Behind a thruster's propeller, this nut clamps the hub and lets the water close smoothly. It bears on a stainless steel washer 25 mm across, the datum: the shaft's M8 right-hand thread, also stainless, stands 11.5 mm out of it, and the surrounding duct, 113 mm in the bore, ends 13 mm behind it. Yard staff must undo the nut with the duct in place and no special tool, it gets 150 N knocks from the side, even on its rear end, the water is salt, and 500 are needed each year.

The duct decides the length. A rod through a cross hole is the simplest tool, but it can only swing freely behind the duct's end at 13 mm. I put a 4 mm hole at 24.5 mm, where its front edge is 9.5 mm clear, and make the nut 31.5 mm long.

It starts at 24 mm across, just inside the washer's rim, stays parallel for 5 mm and then curves to a round tip of 4.5 mm radius. That gives the water a gradual close and leaves no sharp point for hands. At the cross hole the body is still about 14 mm thick.

The M8 thread is 14 mm deep, so the shaft's 11.5 mm never bottoms and the nut can clamp. Knocks could still work it loose, so medium threadlocker goes on the thread, where it also keeps the water out. If it holds too fast for the rod, a hot-air gun softens it. The drill stops over 4 mm short of the cross hole.

I turn it from 6061-T6 bar, tap it from the flat face, then polish it. It stays bare, and in salt water it corrodes where it meets the stainless washer and shaft. Rinsing afterwards only slows that, so the yard must also look the nut over and replace it once it is pitted.

CAD program (FreeCAD, mm):

```python
"""Pointed nut."""

from math import asin, cos, pi, radians, sin, tan

import FreeCAD as App
import Part
from FreeCAD import Vector

EDGE_BREAK = 0.3
NUT_D, NUT_L, NUT_LAND, NUT_TIP_R = 24, 31.5, 5, 4.5
NUT_HOLE_D = 4
NUT_HOLE_AT = 24.5
NUT_THREAD_L, NUT_DRILL_L = 14, 17
THREAD_D = 8
THREAD_PITCH = 1.25
DRILL_POINT = 140


def ogive(length, radius, tip):
    """An arc that leaves `radius` parallel to the axis and runs into a round tip: its radius, its turn in radians, and where the two meet."""
    arc = ((length - tip) ** 2 + radius**2 - tip**2) / (2 * (radius - tip))
    turn = asin((length - tip) / (arc - tip))
    return arc, turn, length - tip + tip * sin(turn), tip * cos(turn)


core = (THREAD_D - THREAD_PITCH) / 2
point = core / tan(radians(DRILL_POINT / 2))
arc, turn, along, out = ogive(NUT_L - NUT_LAND, NUT_D / 2, NUT_TIP_R)

# half section: the blind tapped hole, the broken rims and the land
points = [
    Vector(0, 0, NUT_L),
    Vector(0, 0, NUT_DRILL_L + point),
    Vector(core, 0, NUT_DRILL_L),
    Vector(core, 0, NUT_THREAD_L),
    Vector(THREAD_D / 2, 0, NUT_THREAD_L),
    Vector(THREAD_D / 2, 0, EDGE_BREAK),
    Vector(THREAD_D / 2 + EDGE_BREAK, 0, 0),
    Vector(NUT_D / 2 - EDGE_BREAK, 0, 0),
    Vector(NUT_D / 2, 0, EDGE_BREAK),
    Vector(NUT_D / 2, 0, NUT_LAND),
]
edges = [Part.LineSegment(a, b).toShape() for a, b in zip(points, points[1:])]

# the ogive and its round tip
meet = Vector(out, 0, NUT_LAND + along)
flank_mid = Vector(NUT_D / 2 - arc + arc * cos(turn / 2), 0, NUT_LAND + arc * sin(turn / 2))
tip_turn = (turn + pi / 2) / 2
tip_mid = Vector(NUT_TIP_R * cos(tip_turn), 0, NUT_L - NUT_TIP_R + NUT_TIP_R * sin(tip_turn))
edges.append(Part.Arc(points[-1], flank_mid, meet).toShape())
edges.append(Part.Arc(meet, tip_mid, points[0]).toShape())

profile = Part.Face(Part.Wire(edges))
nut = profile.revolve(Vector(0, 0, 0), Vector(0, 0, 1), 360)

# a rod through the cross hole tightens it
nut = nut.cut(Part.makeCylinder(NUT_HOLE_D / 2, NUT_D, Vector(-NUT_D / 2, 0, NUT_HOLE_AT), Vector(1, 0, 0)))

result = nut
Part.show(result)
```
